Closing a robot's iron gear base from below, this cover keeps the oil in and passes 8 kN m of crash tilt to the main bearing. From the turning axis and the upper joint face (x forward, z up), the base's outline has radius 199 mm round the axis, 120 mm round x −461.25, and a 278 mm wide front at x 282; its M10 threads lie on a 366 mm circle at ±15, ±45, ±75 and ±105°, at (−145, ±162), (−250, ±145) and (−360, ±124), and on 208 mm round x −461.25 at ±100 and ±155°, with 10 mm dowels at x 183 and −565.25. It takes a 295 mm bearing ring at z −23 (twelve M10 on 270 mm), 52 × 16.25 and 47 × 15.25 mm bearings at x −189 and −345.25, a 150 × 190 × 15 mm seal, and a 30 mm stop pin at x −180 under 28 kN, which acts at z −61; 200 yearly.

The cover shares bearing centres with an iron base, so it is cast iron too, sand-cast and milled on both sides.

The main bearing's ring sits in a recess 23 mm deep. Below it a boss reaches z −51, which leaves 28 mm of floor. The twelve M10 threads are 19 mm deep and end blind, so no oil leaks along them. The seal goes into the same boss from below.

The boss runs on to the stop pin, which is held over 24 mm. Its mean pressure is 28,000 / (30 × 24) = 39 MPa. But the load acts 22 mm below the middle of this seat, and the lever raises the pressure at the mouth to 39 × (1 + 6 × 22 / 24) = 250 MPa. Cast iron crushes only at about 600 MPa or more.

The rim is only 20 mm thick, with the screw heads sunk 11 mm. A keel to z −27 leaves at least 10 mm of iron under the two shaft bearings. An M16 drain lies under the tail.

The model, in FreeCAD:

```python
"""Base cover. It closes the base from below, and rides on the main bearing."""

import math
import FreeCAD as App
import Part
from FreeCAD import Vector

STOCK = 3  # on cast faces that are machined
DRAFT = 1.5
EDGE = 0.5  # lead-in chamfers
TIGHT = -0.02  # in a housing or shaft: small bearing seat N7, keyseat P9
DIMPLE = (16, 6)
PITCH = {3: 0.5, 4: 0.7, 5: 0.8, 6: 1, 8: 1.25, 10: 1.5, 12: 1.75, 16: 2, 20: 2.5}
CLEAR = {3: 3.4, 4: 4.5, 5: 5.5, 6: 6.6, 8: 9, 10: 11, 12: 13.5, 16: 17.5, 20: 22}
SINK = {4: 8, 5: 10, 6: 11, 8: 15, 10: 18, 12: 20, 16: 26, 20: 40}  # M20 has a washer under its head
TAPERS = {"30204": (20, 47, 15.25, 12, 14, 0.35, 6.3, 14), "30205": (25, 52, 16.25, 13, 15, 0.37, 6.3, 16), "32004": (20, 42, 15, 12, 15, 0.37, 5.2, 15),
          "32008": (40, 68, 19, 14.5, 19, 0.37, 6.6, 22), "32918": (90, 125, 23, 18, 23, 0.34, 8.2, 32), "32924": (120, 165, 29, 23, 29, 0.35, 10.5, 32)}
MAIN_BEARING = (160, 295, 35, 11400)  # bolted crossed roller bearing
MAIN_OUTER_PCD = 270
TURN_STAGES = (2, 17, 99, 0.08), (2.5, 19, 106, 0.05), (3, 20, 106, 0.03)  # 172 : 1


def centres(stage):
    return stage[0] * (stage[1] + stage[2]) / 2


def polar(radius, angle, centre=(0, 0)):
    return centre[0] + radius * math.cos(math.radians(angle)), centre[1] + radius * math.sin(math.radians(angle))


def ring(pcd, count, start=0, centre=(0, 0)):
    return [polar(pcd / 2, start + 360 * k / count, centre) for k in range(count)]


def paired(points):
    return [(x, way * y) for x, y in points for way in ((1, -1) if y else (1,))]


def grown(circles, by):
    return [(x, y, r + by) for x, y, r in circles]


def oblong(x0, x1, y0, y1, r):
    return [(x0 + r, y0 + r, r), (x1 - r, y0 + r, r), (x1 - r, y1 - r, r), (x0 + r, y1 - r, r)]


CENTRE = [(0, 0)]
BASE_FRONT = 282
BASE_FRONT_HALF = 139
BASE_CORNER = 15
TURN_SLOW = (-centres(TURN_STAGES[2]), 0)
TURN_FAST = (TURN_SLOW[0] - centres(TURN_STAGES[1]), 0)
TURN_MOTOR = (TURN_FAST[0] - centres(TURN_STAGES[0]), 0)
BASE_WAIST, BASE_TAIL = (0, 0, 199), (*TURN_MOTOR, 120)
BASE_OUTLINE = [BASE_WAIST, BASE_TAIL, BASE_WAIST, *oblong(0, BASE_FRONT, -BASE_FRONT_HALF, BASE_FRONT_HALF, BASE_CORNER)[1:3]]
BASE_COVER, BASE_KEEL, BASE_BOSS, MAIN_SEAT = -20, -27, -51, -23  # undersides of the cover's rim, keel and boss; the main bearing's seat
BASE_COVER_SCREWS = paired([polar(183, a) for a in (15, 45, 75, 105)] + [(-145, 162), (-250, 145), (-360, 124)] + [polar(104, a, TURN_MOTOR) for a in (100, 155)])
BASE_COVER_DOWELS = [(183, 0), polar(104, 180, TURN_MOTOR)]
HUB_SEAL = (150, 190, 15)
BASE_COVER_TOOLING = paired([(215, 110), (-305, 134)])  # for screws that hold the casting on the mill; all four lie outside the oil room, and the front pair drains the dry front of the base
STOP_PIN, STOP_PIN_SINK, STOP_TRACK = (30, 42), 24, 180


def spots(side, points=CENTRE):
    """A placement at each point, its z looking out of the side."""
    way, level = side
    turn = App.Rotation(Vector(1, 0, 0), 0 if way == "+Z" else 180)
    return [App.Placement(Vector(x, y, level), turn) for x, y in points]


def belt(circles, level=0):
    """The wire of a belt that runs anticlockwise round circles (x, y, r)."""
    pairs = list(zip(circles, [*circles[1:], circles[0]]))
    turns = [math.degrees(math.atan2(b[1] - a[1], b[0] - a[0]) - math.acos((a[2] - b[2]) / math.dist(a[:2], b[:2]))) for a, b in pairs if a != b]
    if not turns:
        x, y, r = circles[0]
        return Part.Wire([Part.makeCircle(r, Vector(x, y, level))])
    edges = []
    for k, turn in enumerate(turns):
        a, b = pairs[k]
        wrap = (turn - turns[k - 1]) % 360
        edges.append(Part.Arc(*[Vector(*polar(a[2], turn - wrap * f, a), level) for f in (1, 0.5, 0)]).toShape())
        edges.append(Part.LineSegment(Vector(*polar(a[2], turn, a), level), Vector(*polar(b[2], turn, b), level)).toShape())
    return Part.Wire(edges)


def drafted(circles, start, end, edge=0, draft=DRAFT):
    """A body that narrows from the outline at start to end, where its edge is rounded."""
    inset = abs(end - start) * math.tan(math.radians(draft))
    body = Part.makeLoft([belt(circles, start), belt(grown(circles, -inset), end)], True, True)
    return body.makeFillet(edge, at_level(body, end)) if edge else body


def at_level(body, level):
    return [e for e in body.Edges if all(abs(v.Z - level) < 0.001 for v in e.Vertexes)]


def spun(points, placement):
    """Points (radius, z) revolved about a placement's z."""
    points = [p for k, p in enumerate(points) if math.dist(p, points[k - 1]) > 0.0001]
    corners = [Vector(r, 0, z) for r, z in points]
    body = Part.Face(Part.makePolygon(corners + corners[:1])).revolve(Vector(0, 0, 0), Vector(0, 0, 1), 360)
    return body.transformed(placement.toMatrix())


def drum(diameter, start, end, centre=(0, 0)):
    return Part.makeCylinder(diameter / 2, end - start, Vector(*centre, start))


def cored(body, *rooms):
    for room in rooms:
        body = body.cut(room)
    return body


def hollowed(body, side, points, line):
    return cored(body, *[spun([(0, 0), *line], placement) for placement in spots(side, points)])


def drill_end(d, depth):
    return [(d / 2, -depth), (0, -depth - d / 2 / math.tan(math.radians(70)))]


def bored(body, side, points, d, depth, lead=EDGE):
    """A flat-bottomed bore. With a lead-in it is a seat; without, it only gives room."""
    return hollowed(body, side, points, [(d / 2 + lead, 0), (d / 2, -lead), (d / 2, -depth), (0, -depth)])


def drilled(body, side, points, d, depth):
    return hollowed(body, side, points, [(d / 2, 0), *drill_end(d, depth)])


def dimples(points):
    return [drum(DIMPLE[0], -DIMPLE[1], STOCK + 1, p) for p in points]


def counterbored(body, side, points, size, sink, depth):
    return hollowed(body, side, points, [(SINK[size] / 2, 0), (SINK[size] / 2, -sink), (CLEAR[size] / 2, -sink), *drill_end(CLEAR[size], depth)])


def reamed(body, side, points, d, depth):
    return hollowed(body, side, points, [(d / 2, 0), (d / 2, -depth), (d / 2 - 0.1, -depth), *drill_end(d - 0.2, depth + 1)])


def tap_drill(size, pitch):
    return round(size - pitch + 0.01, 1)


def tapped(body, side, points, size, depth, pitch=None):
    pitch = pitch or PITCH[size]
    core = tap_drill(size, pitch)
    return hollowed(body, side, points, [(size / 2, 0), (size / 2, -depth), (core / 2, -depth), *drill_end(core, depth + 2 * pitch)])


boss = (0, 0, MAIN_BEARING[1] / 2 + 18)
part = drafted(BASE_OUTLINE, STOCK, BASE_COVER, 3)
part = part.multiFuse([drafted([boss, (-STOP_TRACK, 0, 30)], BASE_COVER + 5, BASE_BOSS, 3), drafted([(0, 0, 50), (*TURN_FAST, 40)], BASE_COVER + 5, BASE_KEEL, 3)]).removeSplitter()
part = cored(part, drafted([(0, 0, MAIN_BEARING[1] / 2 - STOCK)], STOCK + 1, MAIN_SEAT + STOCK, 3), drum(HUB_SEAL[1] - 14, BASE_BOSS - 1, 0), *dimples(BASE_COVER_TOOLING))
part = drilled(part, ("-Z", BASE_COVER), BASE_COVER_TOOLING, CLEAR[6], -BASE_COVER)
part = part.cut(Part.makeBox(2400, 2400, 40, Vector(-1200, -1200, 0)))
part = bored(part, ("+Z", 0), CENTRE, MAIN_BEARING[1], -MAIN_SEAT)
part = bored(part, ("+Z", MAIN_SEAT), CENTRE, 244, 3, lead=0)  # the inner ring stands free
part = bored(part, ("+Z", MAIN_SEAT - 3), CENTRE, HUB_SEAL[1] - 8, 10, lead=0)  # lets an anvil through to the inner ring
part = tapped(part, ("+Z", MAIN_SEAT), ring(MAIN_OUTER_PCD, 12), 10, 19)  # blind, to keep the oil in
for shaft, size in ((TURN_SLOW, "30205"), (TURN_FAST, "30204")):
    part = bored(part, ("+Z", 0), [shaft], TAPERS[size][1] + TIGHT, TAPERS[size][2])
part = reamed(part, ("+Z", 0), BASE_COVER_DOWELS, 10, 15)
part = bored(part, ("-Z", BASE_BOSS), CENTRE, HUB_SEAL[1], HUB_SEAL[2] + 1)
part = bored(part, ("-Z", BASE_BOSS), [(-STOP_TRACK, 0)], STOP_PIN[0], STOP_PIN_SINK)
part = counterbored(part, ("-Z", BASE_COVER), BASE_COVER_SCREWS, 10, 11, 1 - BASE_COVER)
part = bored(part, ("-Z", BASE_COVER), [TURN_MOTOR], 26, 3, lead=0)  # oil drain
part = tapped(part, ("-Z", BASE_COVER + 3), [TURN_MOTOR], 16, -BASE_COVER, pitch=1.5)

result = part.removeSplitter()
Part.show(result)
```
